Needed: 500 toothed wheels a year for the first belt stage of a robot's roll axis. A 24-tooth motor pulley drives the wheel through a 9 mm wide 3GT belt, and the wheel must turn 3.17 times slower. It passes 3.5 N m at peak to an 11 mm shaft with a 4 mm key. Heights count down from the end of the pinion above, which the wheel bears on. The belt runs from 1 to 10 mm, the key reaches down to 4.5 mm, and an M10 nut, 16 mm across flats, bears at 7 mm. A socket must reach the nut from below. The casting's floor lies at 15 mm. The wheel starts and stops with every turn of the gripper, so it should be light.

Ratio and belt give 76 teeth, 71.8 mm across the tips. The wheel is cut from toothed 6061-T6 bar and is 11 mm wide, 1 mm more than the belt on each side. It has no flanges, since those on the motor pulley guide the belt.

A recess 25 mm across and 4 mm deep lets the nut bear at its height and takes the socket. It leaves 7 mm of hub. The key engages only 4.5 mm, so the nut's clamping against the pinion has to carry the reversing torque, and the key is the safeguard.

Six 14 mm holes on a 43 mm circle take out 27 g, about a quarter of the wheel. Between them 7.5 mm of web remains, ample for a belt pull of 3.5 / 0.0363 = 96 N.

The model, in CadQuery:

```python
"""Idler wheel. z = 0 is its lower face and z counts up, so the pinion's end lies at z = 11. Only IDLER_NUT_Z and the bottom and top in IDLER_WHEEL count from the table that the robot stands on."""

import math
import cadquery as cq


class Pulley:
    def __init__(self, teeth, bottom, top):
        self.teeth, self.bottom, self.top = teeth, bottom, top


KEY_DEPTH = {4: (2.5, 1.8), 5: (3, 2.3), 6: (3.5, 2.8)}  # DIN 6885: in the shaft, in the hub
KEY_PLAY = 0.04  # a hub's keyway is D10 (0.03 to 0.078 over) and its key h9 (0 to 0.03 under), as in DIN 6885
BELT_PITCH = 3
PITCH_LINE = 0.38
GROOVE_DEPTH, GROOVE_CROWN, GROOVE_SHIFT, GROOVE_MOUTH = 1.14, 0.85, 0.61, 0.25  # 3GT: depth, radius of the crown, offset of the flanks' centres, radius at the mouth
IDLER_WHEEL = Pulley(76, 240, 251)
PULLEY_BORE = 11
IDLER_NUT_Z = IDLER_WHEEL.bottom + 4


def keyway(bore, key, z0, z1):
    return (
        cq.Workplane("XY", origin=(0, 0, z0))
        .box(bore / 2 + KEY_DEPTH[key][1], key + KEY_PLAY, z1 - z0, centered=(False, True, False))
    )


def tip_d(pulley):
    return round(pulley.teeth * BELT_PITCH / math.pi - 2 * PITCH_LINE, 2)


def toward(center, target, distance):
    """The point at a distance from the center, in the direction of the target."""
    return center + (target - center).normalized() * distance


def pulley_section(pulley):
    """The bar that a pulley is made from, with the 3GT groove."""
    tip, flank = tip_d(pulley) / 2, GROOVE_CROWN + math.hypot(GROOVE_SHIFT, GROOVE_DEPTH - GROOVE_CROWN)

    # centres of the arcs on the lower side of the groove that lies on +x
    axis = cq.Vector(0, 0)
    flank_center = cq.Vector(tip, GROOVE_SHIFT)
    crown_center = cq.Vector(tip - GROOVE_DEPTH + GROOVE_CROWN, 0)
    a, b, c = tip - GROOVE_MOUTH, flank + GROOVE_MOUTH, flank_center.Length
    angle = math.atan2(GROOVE_SHIFT, tip) - math.acos((a**2 + c**2 - b**2) / (2 * a * c))
    mouth_center = cq.Vector(a * math.cos(angle), a * math.sin(angle))

    # ends and middles of the arcs, from the tip to the crown
    mouth_start = toward(axis, mouth_center, tip)
    flank_start = toward(flank_center, mouth_center, flank)
    crown_start = toward(flank_center, crown_center, flank)
    side = [
        mouth_start,
        toward(mouth_center, (mouth_start + flank_start) / 2, GROOVE_MOUTH),
        flank_start,
        toward(flank_center, (flank_start + crown_start) / 2, flank),
        crown_start,
    ]
    half = math.pi / pulley.teeth
    tooth = [(p.x, p.y) for p in side]
    tooth += [(tip - GROOVE_DEPTH, 0)]
    tooth += [(p.x, -p.y) for p in reversed(side)]
    tooth += [(tip * math.cos(half), tip * math.sin(half))]

    points = []
    for k in range(pulley.teeth):
        cos, sin = math.cos(2 * half * k), math.sin(2 * half * k)
        points += [(x * cos - y * sin, x * sin + y * cos) for x, y in tooth]

    section = cq.Workplane("XY").moveTo(*points[0])
    for middle, end in zip(points[1::2], points[2::2] + points[:1]):
        section = section.threePointArc(middle, end)
    return section.close()


WHEEL_W = IDLER_WHEEL.top - IDLER_WHEEL.bottom

# room for the nut and its socket
wheel_recess = cq.Workplane("XY").circle(25 / 2).extrude(IDLER_NUT_Z - IDLER_WHEEL.bottom)

# lightening holes
wheel_holes = cq.Workplane("XY").polarArray(43 / 2, 30, 360, 6).circle(14 / 2).extrude(WHEEL_W)

wheel = (
    pulley_section(IDLER_WHEEL)
    .extrude(WHEEL_W)
    .cut(cq.Workplane("XY").circle(PULLEY_BORE / 2).extrude(WHEEL_W))
    .cut(wheel_recess)
    .cut(wheel_holes)
    .cut(keyway(PULLEY_BORE, 4, 0, WHEEL_W))
)

result = wheel
```
